This arm carries the right end, seen from the front, of a pool robot's front roller and lets it follow the floor. Datum: the axis of a fixed 6 mm steel pin and the arm's mid-plane.

- The arm swings on the pin. A free wheel, 44 mm in diameter and 13.6 mm over its hub, runs on the same pin at the mid-plane and must reach the floor, 22 mm below.
- The roller's axis is 63 mm forward and 6.5 mm up. Its 6 mm steel rod, knurled over the last 6 mm, ends 7 mm outboard of the mid-plane and must neither turn nor slip out. The roller's hub face is 11 mm inboard; the collar round it ends 11.6 mm inboard, where it is 26.8 mm in diameter.
- The arm works in a recess 32 mm wide, with its roof 29 mm above the pin and its back wall 26 mm behind it.
- Two ribs, 11.5 mm either side of the mid-plane and 9 to 26 mm behind the pin, end 14.3 mm above it. They must stop the roller 20° down.

Worst load: 50 N upward at the roller. Chlorinated water. 50,000 a year.

The wheel sits inside the arm, so the arm is a fork: two cheeks 15 mm apart, joined by a web 44 mm ahead of the pin, well clear of the wheel. At 31 mm overall it has 0.5 mm a side in the recess.

It is injection moulded in PP, which runs on the wet pin without grease. The cheeks are 2.4 to 3.1 mm thick, with rims round their outsides for stiffness. With 50 N at the roller, the rims stay under 2 MPa halfway along. The roller's collar turns inside the inboard rim and clears its front by 13.75 - 13.4 = 0.35 mm, or by 0.15 mm when the roller takes up its 0.2 mm of play on the rod. That is about the moulding tolerance, so it may rub: the rim should be 0.5 mm thinner there, on its inner face.

The pin's bores start at 6.25 mm and widen outward for draft. The rod slides through a clearance hole and is pressed into the last 5.5 mm, at 5.96 mm; a 4 mm hole runs on to the outside.

The tail is a 10 mm radius centred 13 mm behind the pin. At 20° of droop it rises 13 x sin 20° = 4.4 mm and meets the ribs.

The part in CadQuery (millimetres):

```python
"""Roller arm right. Its mid-plane is x = 0 and the pin's axis lies at y = -127, z = 22; forward is -y, up is +z, and the roller lies toward -x."""

import math
import cadquery as cq

WALL = 2.5
DRAFT = 1  # degrees
AXLE_GRIP = 0.04  # interference of the rod's knurled end in the PP: 0.7 % of strain
AXLE_Y = -127
REAR_WHEEL_D = 44
REAR_X = 106
AXLE_D = 6
AXLE_Z = REAR_WHEEL_D / 2
ROLLER_Y = -190
ROLLER_D = 57
ROLLER_Z = ROLLER_D / 2
ROD_D = 6
ROD_L = 226
ARM_W, ARM_GAP, ARM_WEB_Y, ARM_BARREL = 31, 15, -171, 28
ARM_TAIL = 13
ARM = [(AXLE_Y + ARM_TAIL + 10, 11, 10), (AXLE_Y + ARM_TAIL + 10, AXLE_Z + 10, 10), (-120, AXLE_Z + 10, 20), (-160, 48.5, 8), (-208, 49.5, 15), (-208, 6, 14), (-143, 11, 30)]
SIDE = "YZ"  # sketches in (y, z), drawn along x
FRONT = "XZ"  # sketches in (x, z), drawn along -y


def tan(degrees):
    return math.tan(math.radians(degrees))


def inward(corners):
    """The inward normal of the side that follows each corner."""
    points = [cq.Vector(x, y) for x, y, _ in corners]
    sides = list(zip(points, points[1:] + points[:1]))
    hand = math.copysign(1, sum(a.cross(b).z for a, b in sides))
    return [cq.Vector(a.y - b.y, b.x - a.x).normalized() * hand for a, b in sides]


def set_in(corners, inset):
    """The corners of an outline that is set in by one size."""
    normals, moved = inward(corners), []
    for i, (x, y, r) in enumerate(corners):
        a, b = normals[i - 1], normals[i]
        shift = (a + b) * (inset / (1 + a.dot(b)))
        convex = math.copysign(1, (cq.Vector(*corners[i - 1][:2]) - cq.Vector(x, y)).dot(b))
        moved.append((x + shift.x, y + shift.y, max(r - convex * inset, 0.4) if r else 0))
    return moved


def outline(corners, at=0, inset=0):
    """A closed wire of lines and corner arcs."""
    corners = set_in(corners, inset)
    points, turns = [cq.Vector(x, y) for x, y, _ in corners], []
    for i, (p, (_, _, r)) in enumerate(zip(points, corners)):
        back, on = (points[i - 1] - p).normalized(), (points[(i + 1) % len(points)] - p).normalized()
        half = back.getAngle(on) / 2
        turns.append([p + back * (r / math.tan(half)), p + (back + on).normalized() * (r / math.sin(half) - r), p + on * (r / math.tan(half))] if r else [p])
    wire = cq.Workplane(SIDE).workplane(offset=at).moveTo(turns[0][0].x, turns[0][0].y)
    for i, turn in enumerate(turns):
        if i:
            wire = wire.lineTo(turn[0].x, turn[0].y)
        if len(turn) == 3:
            wire = wire.threePointArc((turn[1].x, turn[1].y), (turn[2].x, turn[2].y))
    return wire.close()


def drafted(corners, start, end, draft=DRAFT, inset=0):
    """A prism that has the outline at start and narrows toward end."""
    wires = [outline(corners, at, inset + abs(at - start) * tan(draft)).val() for at in (start, end)]
    return cq.Workplane(obj=cq.Solid.makeLoft(wires, True))


def peg(d, start, end, y, z, draft=DRAFT):
    """A round boss or core pin that has the diameter at start and narrows toward end."""
    length = abs(end - start)
    direction = cq.Vector(math.copysign(1, end - start), 0, 0)
    return cq.Workplane(obj=cq.Solid.makeCone(d / 2, d / 2 - length * tan(draft), length, cq.Vector(start, y, z), direction))


ARM_LOOP = [(y, ROLLER_Z + side * (ARM_BARREL / 2 + flare), r) for y, side, flare, r in (
    (ARM_WEB_Y, -1, 0.4, 0), (ARM_WEB_Y, 1, 0.4, 0), (ROLLER_Y - ARM_BARREL / 2, 1, 0, ARM_BARREL / 2 - 0.3), (ROLLER_Y - ARM_BARREL / 2, -1, 0, ARM_BARREL / 2 - 0.3))]


def arm_slot(way):
    """The gap between an arm's cheeks, from its web toward +y or -y."""
    length = 100 - 1.4
    widening = 2 * length * tan(0.6)
    return (
        cq.Workplane(FRONT, origin=(0, ARM_WEB_Y + way * 1.4, 0))
        .rect(ARM_GAP, 200)
        .workplane(offset=-way * length)
        .rect(ARM_GAP + widening, 200 + widening)
        .loft(ruled=True)
    )


w, gap = ARM_W / 2, ARM_GAP / 2
floor = gap + WALL + 0.6

arm = drafted(ARM, 0, w).union(drafted(ARM, 0, -w))
arm = arm.faces("<X or >X").edges().fillet(1.5)
arm = arm.cut(arm_slot(1)).cut(arm_slot(-1))
arm = arm.union(outline(ARM_LOOP, -gap - 1).extrude(2 * (gap + 1)))
for side in (1, -1):
    arm = arm.cut(drafted(ARM, side * (w + 0.1), side * floor, 12, 3.4))
arm = arm.cut(drafted(ARM_LOOP, -floor - 0.5, gap + 0.4, inset=WALL - 0.3))

# stiffening rib
rib = (
    cq.Workplane(SIDE, origin=(floor - 0.5, 0, 0))
    .polyline([(-150, 19), (-197, 43.5), (-196, 45.5), (-149, 21)])
    .close()
    .extrude(3.4)
)
arm = arm.union(rib)

for side in (1, -1):
    arm = arm.union(peg(AXLE_D + 5, side * (floor - 0.5), side * w, AXLE_Y, AXLE_Z))
    arm = arm.cut(peg(AXLE_D + 0.25, side * gap, side * (w + 1), AXLE_Y, AXLE_Z, -0.6))

rod_seat = cq.Workplane(SIDE, origin=(1.5, ROLLER_Y, ROLLER_Z))
arm = (
    arm.union(peg(ROD_D + 5.6, gap + 1, -floor, ROLLER_Y, ROLLER_Z))
    .cut(rod_seat.circle((ROD_D - AXLE_GRIP) / 2).extrude(ROD_L / 2 - REAR_X - 1.5))
    .cut(rod_seat.circle((ROD_D - 2) / 2).extrude(w - 1.5))
    .cut(peg(ROD_D + 0.05, 1.5, -w, ROLLER_Y, ROLLER_Z, -0.6))
    .cut(peg(9, floor + 0.1, floor - 1.8, ROLLER_Y, ROLLER_Z, 10))
)

result = arm
```
